The floor closes the underside of a welded sheet-metal hood over a servo motor and its terminals, on a machine washed with coolant. Take the front corner next to the machine's housing as datum, x away from the housing and y to the rear. The hood's end wall has its inner face at x = 173 mm. The rear wall stands on the floor with its outer face at y = 154 mm, and turns toward the front at x = 0 with a 4 mm outside bend radius. A terminal bracket stands across the floor from x = 99 to 101 mm, with the live terminals on its outer side. Condensate there must be able to leave. The floor carries only light sheet parts, and 200 are made a year.

Nothing heavy rests here, so the floor is a flat 2 mm sheet, 173 × 154 mm. Stainless 304 welds to the hood and is passivated with it, so no coating has to survive the welding.

Laser cutting gives the outline in one step, including the 4 mm radius at the rear corner next to the housing. A square corner would stick out past the rear wall's bend.

A 4 mm weep hole at x = 152, y = 32 mm drains the terminal side. It is the only opening, and it faces down, away from direct spray.

CAD program (CadQuery, mm):

```python
"""Box floor. The brief's datum corner lies at x = 103, y = -92 here, and the underside at z = 0."""

import cadquery as cq

SHEET = 2
BEND_R = 2
GASKET = 1
HOUSING_T = 102
HOUSING_W = 184
HOUSING_SIDE = HOUSING_W / 2
BOX_X1 = 278
BOX_BACK = 62
HOOD_X = HOUSING_T + GASKET
WEEP_AT, WEEP_D = (255, -60), 4  # in the hood's floor


def hood_plan(right):
    """Seen from above; one corner follows the bend of the back."""
    corner = BEND_R + SHEET
    return (
        cq.Workplane("XY")
        .moveTo(HOOD_X, -HOUSING_SIDE)
        .lineTo(right, -HOUSING_SIDE)
        .lineTo(right, BOX_BACK)
        .lineTo(HOOD_X + corner, BOX_BACK)
        .tangentArcPoint((HOOD_X, BOX_BACK - corner), relative=False)
        .close()
    )


floor = (
    hood_plan(BOX_X1 - SHEET)
    .extrude(SHEET)
    .faces(">Z")
    .workplane(origin=(0, 0, 0))
    .pushPoints([WEEP_AT])
    .hole(WEEP_D)
)

result = floor
```
